Wall between the low-voltage room and the transformer room of an outdoor substation kiosk. Needed: 120 a year.

- It fills the frame between two uprights, 2098.4 mm apart, from the floor to a rail whose underside is 2168.8 mm up.
- Datum: left upright and floor, seen from the front.
- Three temporary cables, up to 45 mm thick, cross it 229, 329 and 429 mm from the datum, 209 mm up. Their grommets need 60 mm holes in sheet no thicker than 3.04 mm, and have 70 mm flanges.
- A pillar behind it steadies the 400 V bars in a short circuit. Its M8 bolt enters from the front, 1299 mm across and 1586 mm up.
- Three ties from the 125 kg switchboard meet the front face at 199, 1049 and 1899 mm, about 2020 mm up.
- A grille strip meets the rear face 45 mm from the right upright.
- The whole kiosk is lifted by crane, so weight counts.

This wall has to part two rooms, let three cables through and hold the stay of the rising bars. It is made of two flat panels of S235, 2168.8 mm high and 2.28 mm thick: 1200 mm wide on the left and 898.4 mm on the right. They are laser cut with all their holes, butt welded together over their full height, and welded into the frame along the outer edges.

A single sheet, 2098.4 mm wide, can't be cut from stock: sheet this thin is commonly sold up to 1500 mm wide, and even 2000 mm would be 98.4 mm short. The seam clears the middle tie and the hole for the stay, whose middles lie 151 mm to its left and 99 mm to its right.

The thickness suits the grommets, which grip up to 3.04 mm. A sheet of that thickness would fit too, but would add 4.55 m² × 0.76 mm × 7.85 = 27 kg.

The three 60 mm holes lie 100 mm apart. With 70 mm flanges, that leaves 30 mm between neighbouring grommets.

A single 9 mm hole takes the M8 bolt of the bars' stay. It is a plain clearance hole, since 2.28 mm of steel would hold less than two turns of thread; the pillar has the thread instead. The ties and the grille strip are welded on, so they need no holes.

CAD program (FreeCAD, mm):

```python
"""LV partition of two welded panels, seen from the front. X runs to the right from its middle, 1049.2 from the left upright; Y runs up from the floor; z = 0 is the rear face."""

import FreeCAD as App
import Part
from FreeCAD import Vector

SHEET = 2.28
PLATE_3 = 3.04
CHANNEL = (76.2, 38.1, 5)
UPRIGHT = (95.25, 50.8, 3)
RAIL = (50.8, 76.2, 3)
CLEAR = {4: 4.5, 5: 5.5, 6: 6.6, 8: 9, 10: 11, 12: 13.5, 16: 17.5, 20: 21}  # clearance holes
WIDTH, WALL_H = 2200, 2245
BLOCK_H = 85
FLOOR = BLOCK_H + CHANNEL[0] + PLATE_3
OPENING_H = WALL_H - RAIL[1]
WALL_X = WIDTH / 2 - UPRIGHT[1]  # from the middle to each upright
SEAM_X = 1200 - WALL_X  # butt weld between the panels, 1200 from the left upright
PORT_Z = 373
GROMMET_HOLE, SPARE_CABLE_X = 60, (-820, -720, -620)  # temporary LV cables
TANK_X = 250
BAR_SPACER_Z = 1750


def circles(d, spots):
    return [Part.Wire(Part.makeCircle(d / 2, Vector(x, y, 0))) for x, y in spots]


def blank(shape, thick, holes):
    """A flat piece on z = 0, with its holes."""
    plate = shape.extrude(Vector(0, 0, thick))
    return plate.cut([Part.Face(hole).extrude(Vector(0, 0, thick)) for hole in holes])


def panel(left, right, holes):
    return blank(Part.makePlane(right - left, OPENING_H, Vector(left, 0, 0)), SHEET, holes)


left_panel = panel(-WALL_X, SEAM_X, circles(GROMMET_HOLE, [(x, PORT_Z - FLOOR) for x in SPARE_CABLE_X]))
right_panel = panel(SEAM_X, WALL_X, circles(CLEAR[8], [(TANK_X, BAR_SPACER_Z - FLOOR)]))
result = left_panel.fuse(right_panel)  # cut as two, welded into one
Part.show(result)
```
